This part passes a servo's torque, 1.47 N·m at stall, to a 2 mm thick bracket. Take the bracket's seat as z = 0, with the servo below it. The shaft is a 25-tooth spline, 5.9 mm over the tips and 5.4 mm at the roots, with a tapped M3 end at z = -1, and the servo's cover begins at z = -5.2. The bracket has an 8 mm hole for the centre screw's head and takes four M3 x 5 screws on a 14 mm circle. The joint works indoors and is taken apart now and then; 40,000 pieces a year.

The shape is round apart from its teeth and holes, so it is turned from 6061-T6 bar, then broached, tapped and clear anodised.

A disc 20 mm across gives the bracket its seat. It is 2.4 mm thick, which gives each M3 screw almost five threads. A 9 mm hub lengthens the socket and ends at z = -4.4, 0.8 mm above the cover.

The socket is blind, because a 1 mm floor has to take the centre screw's pull. A broach needs somewhere to drop its chips, so an undercut 6.6 mm across and 0.8 mm wide ends the teeth below the floor. With the lead-in at the mouth, 2.1 mm of full tooth remains.

At stall the spline carries 1,470 / 2.83 = 520 N. Spread over 25 flanks, 2.1 mm long and 0.23 mm deep, that is 43 MPa, which this alloy bears easily. The socket has 0.04 mm of play on the diameter, so the horn can be pulled off again.

CAD program (build123d, mm):

```python
"""Horn."""

import math
from build123d import *

HORN_PCD = 14
M3_HOLE = 3.2
EDGE = 0.2
SPLINE_TEETH, SPLINE_D, SPLINE_ROOT_D, SPLINE_PLAY = 25, 5.9, 5.4, 0.04
SPLINE_TOP_Z = 18
SPLINE_LEAD_IN, CHIP_ROOM_D, CHIP_ROOM_W = 0.5, 6.6, 0.8  # an undercut ends the horn's socket
HORN_Z, HORN_D, HORN_T, HORN_HUB_D, HORN_HUB_H = 19, 20, 2.4, 9, 2
HORN_SCREW = (3, 5, 5, 1.7)
UP = (Align.CENTER, Align.CENTER, Align.MIN)
DOWN = (Align.CENTER, Align.CENTER, Align.MAX)


def level(z):
    return Plane.XY.offset(z)


def polar(radius, degrees):
    return radius * math.cos(math.radians(degrees)), radius * math.sin(math.radians(degrees))


def cross(x=0, y=0, turn=0):
    """The four screws of a horn pattern."""
    return [(x + u, y + v) for u, v in (polar(HORN_PCD / 2, turn + 90 * k) for k in range(4))]


def spline(play=0):
    """The corners of the 25T spline, or with play those of its socket."""
    tooth = ((-0.4, SPLINE_ROOT_D), (-0.1, SPLINE_D), (0.1, SPLINE_D), (0.4, SPLINE_ROOT_D))
    return [polar((d + play) / 2, 360 * (k + share) / SPLINE_TEETH) for k in range(SPLINE_TEETH) for share, d in tooth]


height, floor_z = HORN_T + HORN_HUB_H, SPLINE_TOP_Z - HORN_Z
with BuildPart() as horn:
    Cylinder(HORN_D / 2, HORN_T, align=DOWN)
    Cylinder(HORN_HUB_D / 2, height, align=DOWN)
    chamfer([e for e in horn.edges().filter_by(GeomType.CIRCLE) if e.radius > HORN_HUB_D or e.arc_center.Z < -HORN_T - EDGE], EDGE)
    # Socket, with its lead-in and the broach's chip room
    with BuildSketch(level(floor_z)):
        Polygon(*spline(SPLINE_PLAY), align=None)
    extrude(amount=-height, mode=Mode.SUBTRACT)
    with Locations((0, 0, -height)):
        Cone(SPLINE_ROOT_D / 2 + SPLINE_LEAD_IN, SPLINE_ROOT_D / 2, SPLINE_LEAD_IN, align=UP, mode=Mode.SUBTRACT)
    with Locations((0, 0, floor_z)):
        Cylinder(CHIP_ROOM_D / 2, CHIP_ROOM_W, align=DOWN, mode=Mode.SUBTRACT)
    Hole(M3_HOLE / 2)
    with Locations(*cross()):
        Hole(HORN_SCREW[0] / 2)

result = horn.part
```
